A guide sheath leads a surgical instrument from its drive to the scope, and a gloved hand must click the sheath's end into a dock and lift it out again. The dock is a 13 mm bore in a block 38 mm long at its foot and 18 mm wide, open above through a sprung mouth 11.5 mm wide. The block's front leans back as it rises, so that the bore's front edge lies 2.8 to 4 mm behind the foot's. An 8 mm wide notch, open above, crosses the block at the middle of its foot. Both sides of the block are free. The sheath, 5 mm outside and 3.8 mm inside, leaves at the front. The instrument, 3.5 mm thick, is threaded in from the rear. The rigid 2 mm tube behind it slides in the sheath's end, and the tube's carrier comes within 37 mm of the dock's rear face. Feeding loads the sheath with 150 N either way. Yearly need: 80.

The body is a 12.8 mm stem that spreads the dock's 11.5 mm mouth by 1.3 mm and then lies in the bore. A 22 mm head behind takes the sheath's pull to the front, with 0.2 mm of play. A 17 mm collar in front is for its push to the rear. It stands 2.8 mm clear of the dock's leaning front: there the paddles' two necks strike the notch first, after 0.4 mm, and load its sprung jaws with 75 N on each side; a single neck would take all 150 N off centre. The dock's designer is therefore asked to make the front upright, 19 mm from the notch's middle all the way up. The collar is drawn to suit, and then bears with 0.2 mm of play too. The head stands 15 mm behind the dock, clear of the carrier.

For the fingers, a 24 x 36 mm paddle lies along each side. Their 7.2 mm necks pass through the dock's notch. The paddles lie 10 mm from the axis, 1 mm from the dock's sides: the mouth's lip is (18 - 11.5) / 2 = 3.25 mm thick and must pass between stem and paddle as the piece clicks in, where 10 - 6.4 = 3.6 mm is free. At 9.4 mm from the axis only 3.0 mm would be free, and the piece would jam. The outer paddle alone would stop the piece from turning downward only; upward it would swing over the dock's top edge. The inner one stops that, so that the piece turns by about 5 degrees at most, either way.

A 3.8 mm bore carries on the sheath's own bore, and a 1 mm chamfer at the rear leads the instrument in. The sheath is bonded 12 mm deep: 150 / (π x 5 x 12) = 0.8 MPa.

Printing in resin makes stem, paddles and fine bore in one piece, without a tool.

The part in FreeCAD (millimetres):

```python
"""Sheath end. The paddles on its two sides are for the fingers; their necks lie in the dock's notch.

The origin lies on the bore's axis, at the notch's middle. Here z points to the rear and x to the outer side."""

import FreeCAD as App
import Part
from FreeCAD import Vector

UP = Vector(0, 0, 1)
DOWN = Vector(0, 0, -1)


def rod(r, z0, z1):
    return Part.makeCylinder(r, z1 - z0, Vector(0, 0, z0))


def block(x0, x1, y0, y1, z0, z1):
    return Part.makeBox(x1 - x0, y1 - y0, z1 - z0, Vector(x0, y0, z0))


def seat(origin, way, d, depth, lead=0.5):
    """A bore with a lead-in chamfer, sunk from the origin along the way."""
    mouth = Part.makeCone(d / 2 + lead, d / 2, lead, origin, way)
    bore = Part.makeCylinder(d / 2, depth - lead, origin + way * lead, way)
    return mouth.fuse(bore)


dock_x = (-270, -232)
sheath_d, sheath_bore, sheath_socket = 5, 3.8, 12

half = (dock_x[1] - dock_x[0]) / 2

head = rod(11, half + 0.2, half + 15)
for z, radius in ((half + 0.2, 1), (half + 15, 2)):
    rim = [e for e in head.Edges if abs(e.BoundBox.ZMin - z) < 0.01 and abs(e.BoundBox.ZMax - z) < 0.01]
    head = head.makeFillet(radius, rim)

parts = [
    rod(8.5, -half - 3, -half - 0.2),
    rod(6.4, -half - 0.2, half + 0.2),
    head,
    block(-10.6, 10.6, -2, 2, -3.6, 3.6),  # both necks
]
for side in (-1, 1):  # the dock's lip passes between stem and paddle
    x0, x1 = sorted((side * 10, side * 12.6))
    paddle = block(x0, x1, -12, 12, 1 - half, half - 1)
    corners = [e for e in paddle.Edges if e.Length < 3]
    parts.append(paddle.makeFillet(2, corners))

piece = rod(4.5, -half - 8, -half - 3).multiFuse(parts).removeSplitter()
piece = piece.cut(seat(Vector(0, 0, half + 15), DOWN, sheath_bore, 2 * half + 23, 1))
piece = piece.cut(seat(Vector(0, 0, -half - 8), UP, sheath_d + 0.1, sheath_socket))  # the sheath is bonded in

result = piece.removeSplitter()
Part.show(result)
```
